The spine carries a toy robot's upper body and tilts 25° each way on the pelvis. Datum: the tilt axis, fore and aft; y right, z up, x forward from the pelvis face. All mm.

- Pelvis: post 7.5 across, 10.7 long. Stop horns, with faces 4.05 beside the fully tilted centre line, 7 to 14 along it from the axis.
- Drive: 4.6 pin at y 11, x 7 to 12.8, moving 5.1 up and down with 23 N.
- Chest frame, seated at x 10.5: 3 mm pegs at (±7, 18.1), (0, 39.6).
- Stays: 3 mm pins turning at (±15, 18.6).
- Back packs, seated at x 7: 3 mm pegs at (±13, 27.6).
- Shoulder yokes, in front: 4 mm pins turning at (±17, 39.1), bodies 6 high; sprung nibs 12.5 inboard must click at 0, 22.5 and 45°, with end stops.
- Back plate, seated at x -11.2: 4.5 mm pegs at (0, 11.6), (0, 19.6).

40,000 yearly.

Nearly every neighbour meets one upright plane, so the spine is a 3.5 mm plate with holes. It is injection moulded in ABS and parted on the plate's back.

Tilting needs length on the post. A hub 11.7 mm across gives a 7.75 mm bore 10.3 mm long.

The drive pin moves straight up while the spine turns, so its distance from the axis grows from 11 to 11/cos 25° = 12.1 mm. It therefore runs in a slot, 4.85 mm high. I thicken the plate forward there to 5.5 mm. The pressure at full tilt is 23/cos 25° / (4.6 × 5.5) = 1.0 MPa.

One post, 18.2 mm long, runs back from the plate. It holds the back plate's pegs and its flanks meet the horns at 25°, so no separate stop is needed.

For each yoke there are three conical dimples 1 mm deep, and two raised pads that end its travel.

The part in FreeCAD (millimetres):

```python
"""Spine. Here x runs backward, from 21.8 in front of the pelvis face, and z = 0 lies 95.4 below the tilt axis."""

import math
import FreeCAD as App
import Part
from FreeCAD import Vector

DRAFT, PIN_DRAFT = 1.0, 0.6
GAP = 0.2
PLAY = 0.25
LEAD_IN = 0.3
PEG = 3
AXLE = 4
KNEE_PEG = 4.5
LEAN_AXIS = (0, 95.4)
LEAN = 25
LEAN_POST = 7.5
CRANK_ARM = 11
WAIST_PIN = 4.6
BACK_POST = 4
COLUMN_X = 4.5
COLUMN = 9
SPINE_FRONT = 11.3
SPINE_BACK = 14.8
PELVIS_WEB = 21.8
PACK_BACK = 33
ROD_PIVOT = (15, 114)
CHEST_PEGS = ((-7, 113.5), (7, 113.5), (0, 135))
PACK_PEG = (13, 123)
BACK_PEGS = (107, 115)
RAISE_AXIS = (17, 134.5)
RAISE_STEP = 22.5
RAISE_NIB = 12.5
YOKE_BODY = 3
DIMPLE = 2.6
YOKE_STOP = 3.2


def tan(degrees):
    return math.tan(math.radians(degrees))


def polar(at, radius, degrees):
    return at[0] + radius * math.cos(math.radians(degrees)), at[1] + radius * math.sin(math.radians(degrees))


def heading(a, b):
    return math.degrees(math.atan2(b[1] - a[1], b[0] - a[0]))


def rect(u0, v0, u1, v1, radius=0):
    return [(u0, v0, radius), (u1, v0, radius), (u1, v1, radius), (u0, v1, radius)]


def bar(a, b, width):
    """The outline of a straight bar from a to b."""
    way = heading(a, b)
    return [polar(p, width / 2, way + turn) for p, turn in ((a, -90), (b, -90), (b, 90), (a, 90))]


def both(half):
    """A symmetric outline from its half at positive u."""
    return half + [(-p[0], *p[1:]) for p in reversed(half) if p[0]]


def outline(points, x, inset=0):
    """A closed wire with rounded corners, drawn inset from the points."""
    corners = [Vector(x, p[0], p[1]) for p in points]
    count = len(corners)
    hand = math.copysign(1, sum(corners[k - 1].cross(corners[k]).x for k in range(count)))
    ways = [(corners[(k + 1) % count] - corners[k]).normalize() for k in range(count)]
    inward = [Vector(0, -w.z, w.y) * hand for w in ways]
    corners = [c + (inward[k - 1] + inward[k]) * (inset / (1 + inward[k - 1].dot(inward[k]))) for k, c in enumerate(corners)]
    runs = []
    for k, (corner, point) in enumerate(zip(corners, points)):
        if len(point) < 3 or not point[2]:
            runs.append([corner])
            continue
        turn = math.acos(max(-1, min(1, ways[k - 1].dot(ways[k]))))
        radius = max(point[2] - inset * math.copysign(1, hand * ways[k - 1].cross(ways[k]).x), 0.3)
        leg = min(radius * math.tan(turn / 2), 0.48 * (corner - corners[k - 1]).Length, 0.48 * (corner - corners[(k + 1) % count]).Length)
        crown = corner + (ways[k] - ways[k - 1]).normalize() * (leg * math.tan(turn / 4))
        runs.append([corner - ways[k - 1] * leg, crown, corner + ways[k] * leg])
    edges = []
    for run, following in zip(runs, runs[1:] + runs[:1]):
        if len(run) == 3:
            edges.append(Part.Arc(*run).toShape())
        edges.append(Part.makeLine(run[-1], following[0]))
    return Part.Wire(edges)


def pad(points, start, end, draft=DRAFT):
    """A drafted extrusion, full size at start."""
    return Part.makeLoft([outline(points, start), outline(points, end, tan(draft) * abs(end - start))], True, True)


def turned(at, steps):
    """A round bar along x; steps: (diameter, x)."""
    cones = []
    for (d0, x0), (d1, x1) in zip(steps, steps[1:]):
        cones.append(Part.makeCone(d0 / 2, d1 / 2, abs(x1 - x0), Vector(x0, *at), Vector(math.copysign(1, x1 - x0), 0, 0)))
    return cones[0].fuse(cones[1:])


def barrel(at, d, low, parting, high):
    """A boss drafted both ways from its parting."""
    return turned(at, [(d - 2 * tan(DRAFT) * (parting - low), low), (d, parting), (d - 2 * tan(DRAFT) * (high - parting), high)])


def socket(at, d, mouth, floor):
    """A drafted hole with a lead-in at its mouth."""
    depth, slope = abs(floor - mouth), 2 * tan(PIN_DRAFT)
    way = math.copysign(1, floor - mouth)
    return turned(at, [(d + 2 * LEAD_IN, mouth), (d - slope * LEAD_IN, mouth + way * LEAD_IN), (d - slope * depth, floor)])


def bearing(at, d, mouth, floor):
    """A hole in which a pin of size d runs."""
    return socket(at, d + PLAY, mouth, floor)


plate = both([(4.6, 90, 2), (6, 100), (7, 109, 2), (18.5, 110.5, 2), (19, 124.5, 2), (22.6, 128, 1), (22.6, 134.5, 2), (19.5, 142.8, 2), (13.5, 142.8, 2), (12, 139.5, 1)])
half = (WAIST_PIN + PLAY) / 2
slot = (CRANK_ARM - half - GAP, CRANK_ARM / math.cos(math.radians(LEAN)) + half + GAP)
z, slot_front = LEAN_AXIS[1], COLUMN_X + COLUMN / 2 + 0.3

part = pad(plate, SPINE_BACK, SPINE_FRONT)
part = part.fuse(pad(rect(2, z - 4.5, slot[1] + 1.9, z + 4.5, 3.5), SPINE_BACK, SPINE_FRONT))
part = part.fuse(pad(rect(slot[0] - 1.9, z - 4.3, slot[1] + 1.7, z + 4.3, 3.3), SPINE_FRONT, slot_front))  # takes the crank pin's whole length
part = part.fuse(barrel(LEAN_AXIS, LEAN_POST + 4.2, SPINE_FRONT, SPINE_BACK, PELVIS_WEB - GAP))
part = part.fuse(pad(rect(-BACK_POST - 0.15, 102.8, BACK_POST + 0.15, 119.2, 3.5), SPINE_BACK, PACK_BACK))
part = part.removeSplitter()
part = part.cut(pad(rect(slot[0], z - half, slot[1], z + half, 2.2), slot_front, SPINE_BACK, PIN_DRAFT))
part = part.cut(bearing(LEAN_AXIS, LEAN_POST, PELVIS_WEB - GAP, SPINE_FRONT))
for at in CHEST_PEGS:
    part = part.cut(socket(at, PEG, SPINE_FRONT, SPINE_BACK))
for height in BACK_PEGS:
    part = part.cut(socket((0, height), KNEE_PEG, PACK_BACK, SPINE_BACK))
for way in (1, -1):
    axis = (way * RAISE_AXIS[0], RAISE_AXIS[1])
    for setting, side in ((0, -1), (2 * RAISE_STEP, 1)):  # the yoke's end stops
        ends = [polar(polar(RAISE_AXIS, reach, setting), side * (YOKE_BODY + YOKE_STOP / 2), setting + 90) for reach in (2.2, 5.2)]
        part = part.fuse(pad([(way * y, height) for y, height in bar(*ends, YOKE_STOP)], SPINE_FRONT, SPINE_FRONT - 3.5, PIN_DRAFT))
    part = part.cut(bearing(axis, AXLE, SPINE_FRONT, SPINE_BACK))
    part = part.cut(bearing((way * ROD_PIVOT[0], ROD_PIVOT[1]), PEG, SPINE_BACK, SPINE_FRONT))
    part = part.cut(socket((way * PACK_PEG[0], PACK_PEG[1]), PEG, SPINE_BACK, SPINE_FRONT))
    for k in range(3):  # the three raise settings
        dimple = polar(axis, -way * RAISE_NIB, way * k * RAISE_STEP)
        part = part.cut(Part.makeCone((DIMPLE + GAP) / 2, (DIMPLE + GAP - 2) / 2, 1, Vector(SPINE_FRONT, *dimple), Vector(1, 0, 0)))

result = part.removeSplitter()
Part.show(result)
```
